The hose chamber of an acid cabinet needs a loose floor over its sump. Yours is the larger, left-hand piece of two. Staff lift it out by hand for cleaning, through a doorway with 820 x 305 mm clear.

All places are from the cabinet's middle and outer front face. The left wall is at 515 mm left, and the other piece begins at 261 mm right. That piece can slide 4.5 mm further right before an upright pipe stops it. The front wall's inner face is 10 mm back, the bulkhead's face 260 mm back. Four 20 mm wide bearers run from 44 to 259 mm back, centred at 495 and 245 left, 5 and 260 right. The last is shared with the other piece. Their tops slope 1:50 down to the bulkhead.

Rinse water and spilt acid must run off at the rear into the sump. Someone may set down a full hose of 10 kg. Temperature 5 to 40 °C; 60 a year.

The doorway limits the length. At 772 mm the panel passes the 820 mm opening with 48 to spare. It lies 2 mm from the left wall and from its neighbour, and rests 9 mm on the shared bearer.

Liquid follows the slope to the rear edge. That edge is cut back by 5 mm over 742 mm, and a 15 mm ear remains at each end. If the panel slides against the bulkhead, the ears touch first and the drain gap stays open.

I use 10 mm PP, routed from sheet. It withstands the acids, and the panel weighs only about 1.5 kg. The widest free span is 235 mm. A 10 kg hose in its middle gives 98 x 235 / 4 = 5,760 N mm. Shared over the panel's depth, that is 1.6 MPa, which PP carries easily.

The panel is 215 mm deep, like the bearers. It has no fixings, as the bearers carry it, and the walls and the other piece keep it from sliding off them.

CAD program (CadQuery, mm):

```python
"""False floor. The origin is the middle of its underside, 127 mm left of the cabinet's middle and 151.5 mm back; +Y is the rear."""

import cadquery as cq

SHEET = 10  # thickness of the PP sheet
TRAY_XS = [(-513, 259), (261, 443)]
TRAY_D = 215
TRAY_GAP = 5
TRAY_EAR = 15


def false_floor(left, right):
    notch = (
        cq.Workplane("XY")
        .center(0, TRAY_D / 2)
        .rect(right - left - 2 * TRAY_EAR, 2 * TRAY_GAP)
        .extrude(SHEET)
        .edges("|Z")
        .fillet(TRAY_GAP - 1)
    )
    return cq.Workplane("XY").rect(right - left, TRAY_D).extrude(SHEET).cut(notch)


result = false_floor(*TRAY_XS[0])
```
